Eight status lamps sit on a circuit board well behind a relay's front wall. Their light has to reach the front as eight separate dots. Measure from the wall's inner face.
- Lamps: in one straight row, 10 mm apart, on a board whose surface is 13 mm behind the wall. Leave 1.5 mm free above the board at each lamp.
- Wall: a 3.4 mm hole in front of each lamp. A thin film closes the holes 2.05 mm ahead of the inner face and must not be pushed.
- Keys start 5.5 mm below the row's centre line, and a display board 8 mm above it.
- The part is laid in from behind. The board then closes the space, and the part must not come loose or strain the board.
- Surrounding air reaches 55 °C outside the relay.
- 20,000 relays a year, one part in each.

Eight loose light pipes would mean eight parts to place, so I join them with one bar, 75 x 5 x 2 mm, moulded in clear polycarbonate. The bar lies against the wall's inner face.

A 3 mm column runs back from the bar toward each lamp and narrows to 2.6 mm, which gives it draft. It ends 1.8 mm above the board, clear of the lamp. In front, 3 mm studs enter the 3.4 mm holes. They are 1.9 mm long and stop 0.15 mm short of the film, so they cannot lift it.

Nothing fastens the part. Two thinner feet stand between lamps, 30 mm either side of the middle, and end 0.2 mm above the board. The board traps the guide without being bent by it. The feet are longer than the columns, so if the guide shifts they touch first. But it can drop back 0.2 mm before they do, and that sets the columns' length. Columns that ended 1.6 mm above the board would then leave only 1.4 mm, 0.1 mm less than the lamps need. Ending at 1.8 mm, they leave 1.6 mm free with the feet on the board.

The gate is at one end of the bar, where its mark lies outside the light's path.

CAD program (build123d, mm):

```python
"""Light guide."""

from build123d import *

WALL = 2
FRONT = 115.9
OVERLAY_T = 0.15
FACE_IN = 113.7
LCD_H = 7.6
PANE_SEAT = 0.5
KEY_GAP = 0.15
LAMP_D, LAMP_PITCH, LAMP_COUNT = 3, 10, 8
LAMPS = [((i - (LAMP_COUNT - 1) / 2) * LAMP_PITCH, 0) for i in range(LAMP_COUNT)]
SPACER_H = 3
PCB = 1.6
LCD_Z = FACE_IN - PANE_SEAT - 0.3 - LCD_H
BOARD_TOP = LCD_Z - PCB - SPACER_H
UNDER = (Align.CENTER, Align.CENTER, Align.MAX)


def rects(w, h, z, at=((0, 0),), r=0):
    with BuildSketch(Plane.XY.offset(z)) as sketch:
        with Locations(*at):
            RectangleRounded(w, h, r) if r else Rectangle(w, h)
    return sketch.sketch


def discs(d, z, at=((0, 0),)):
    with BuildSketch(Plane.XY.offset(z)) as sketch:
        with Locations(*at):
            Circle(d / 2)
    return sketch.sketch


with BuildPart() as guide:
    extrude(rects((LAMP_COUNT - 1) * LAMP_PITCH + 5, 5, -WALL, r=1), WALL, taper=1)
    extrude(discs(LAMP_D, 0, LAMPS), FRONT - OVERLAY_T - KEY_GAP - FACE_IN)
    with Locations(*[(x, y, -WALL) for x, y in LAMPS]):
        Cone(LAMP_D / 2 - 0.2, LAMP_D / 2, FACE_IN - BOARD_TOP - WALL - 1.8, align=UNDER)  # clears the lamps even with the feet on the board
    with Locations((0, 0, -WALL)), GridLocations((LAMP_COUNT - 2) * LAMP_PITCH, 0, 2, 1):
        Cone(0.9, 1.1, FACE_IN - BOARD_TOP - WALL - 0.2, align=UNDER)  # feet, which the board traps

result = guide.part
```
